Please design the lower plate of a sprayer drone's centre frame. With an upper plate 50 mm above it, it holds four arm stubs.

Datum: plate centre. The stubs leave at 45, 135, 225 and 315 degrees. Each sits in two clamps, 73 and 122 mm out. Every clamp has M4 through bolts 27.5 mm either side of the stub's line, and locating pegs 3.9 mm thick and 2.5 mm high at 15 mm either side.

A circuit board stands above on M3 posts at (±36, ±36). The belly shell hangs from M3 screws at (±122, ±56), driven from below. Cables up to 8.5 mm thick, two of them with 12 mm wide lugs, rise at x = -32, 0 and 32, y = 116.

At full thrust each inner clamp pushes down with 1,770 N. The round shell leaves a radius of 144.8 mm. Expect damp air and live terminals above. 1,000 a year.

A flat plate with holes needs no tool, so it is routed and drilled from 3 mm phenolic laminate. That does not conduct, which matters under a live board, and it costs far less than carbon.

The outline is a 143 mm radius, 1.8 mm inside the shell, with flats at 136 mm from the centre. Bolt holes are 4.5 mm. The peg holes are 4.0 mm for 3.9 mm pegs, so the pegs and not the bolts place the clamps. The pegs end 0.5 mm short of the far face.

The M3 points are 4.2 mm holes for press-in nuts, because 3 mm of laminate holds no thread worth having.

The cables rise through a slot of 92 x 24 mm, wide enough for the lugs to pass. The same slot on the other three sides takes out about 26 g. The inner clamps stand on solid plate, where the 1,770 N arrives.

The part in FreeCAD (millimetres):

```python
"""Bottom plate."""

import math
import FreeCAD as App
import Part
from FreeCAD import Vector

CORNERS = (-135, -45, 45, 135)
BELLY_SCREW = (122, 56)
LEAD_AT = (32, 116)
PLATE_T, PLATE_R, PLATE_CORNER = 3, 143, 12
CLAMP_RS = (73, 122)
CLAMP_BOLT = 27.5
PLATE_PEG = 15
PLATE_PEG_D = 3.9
BOARD_SCREW = 36


def sin(a):
    return math.sin(math.radians(a))


def cos(a):
    return math.cos(math.radians(a))


def turned(p, a):
    return (p[0] * cos(a) - p[1] * sin(a), p[0] * sin(a) + p[1] * cos(a))


def fourfold(x, y):
    return [(x, y), (-x, y), (-x, -y), (x, -y)]


BELLY_SCREWS = fourfold(*BELLY_SCREW)
CLAMP_BOLTS = [turned((r, s * CLAMP_BOLT), a) for a in CORNERS for r in CLAMP_RS for s in (-1, 1)]
PLATE_PEGS = [turned((r, s * PLATE_PEG), a) for a in CORNERS for r in CLAMP_RS for s in (-1, 1)]
BOARD_SCREWS = fourfold(BOARD_SCREW, BOARD_SCREW)
CLINCH_HOLE = {3: 4.2, 4: 5.4}
LEAD_WINDOW = (92, 24)


def plate_plan():
    """A disc with four flats, the corners between flat and arc rounded."""
    flat = PLATE_R - 7
    # centre of the corner rounding above the flat on +x, and its direction
    x = flat - PLATE_CORNER
    y = math.sqrt((PLATE_R - PLATE_CORNER) ** 2 - x ** 2)
    a = math.degrees(math.atan2(y, x))
    mid = (x + PLATE_CORNER * cos(a / 2), y + PLATE_CORNER * sin(a / 2))
    end = (PLATE_R * cos(a), PLATE_R * sin(a))
    points = [(flat, -y), (flat, y), mid, end,
              (PLATE_R * cos(45), PLATE_R * sin(45)),
              end[::-1], mid[::-1], (y, flat)]
    edges = []
    for turn in (0, 90, 180, 270):
        v = [Vector(*turned(p, turn), 0) for p in points]
        edges += [
            Part.LineSegment(v[0], v[1]).toShape(),
            Part.Arc(v[1], v[2], v[3]).toShape(),
            Part.Arc(v[3], v[4], v[5]).toShape(),
            Part.Arc(v[5], v[6], v[7]).toShape(),
        ]
    return Part.Face(Part.Wire(edges))


def lead_window():
    """The slot on +x, its length along y."""
    r = LEAD_WINDOW[1] / 2
    h = LEAD_WINDOW[0] / 2 - r
    x = LEAD_AT[1]
    wire = Part.Wire([
        Part.LineSegment(Vector(x + r, -h, 0), Vector(x + r, h, 0)).toShape(),
        Part.Arc(Vector(x + r, h, 0), Vector(x, h + r, 0), Vector(x - r, h, 0)).toShape(),
        Part.LineSegment(Vector(x - r, h, 0), Vector(x - r, -h, 0)).toShape(),
        Part.Arc(Vector(x - r, -h, 0), Vector(x, -h - r, 0), Vector(x + r, -h, 0)).toShape(),
    ])
    return Part.Face(wire).extrude(Vector(0, 0, PLATE_T))


plate = plate_plan().extrude(Vector(0, 0, PLATE_T))

cuts = []
for d, places in ((4.5, CLAMP_BOLTS), (PLATE_PEG_D + 0.1, PLATE_PEGS),
                  (CLINCH_HOLE[3], BOARD_SCREWS + BELLY_SCREWS)):
    for x, y in places:
        cuts.append(Part.makeCylinder(d / 2, PLATE_T + 2, Vector(x, y, -1)))

window = lead_window()
for a in (0, 90, 180, 270):
    cuts.append(window.rotated(Vector(0, 0, 0), Vector(0, 0, 1), a))

result = plate.cut(cuts)
Part.show(result)
```
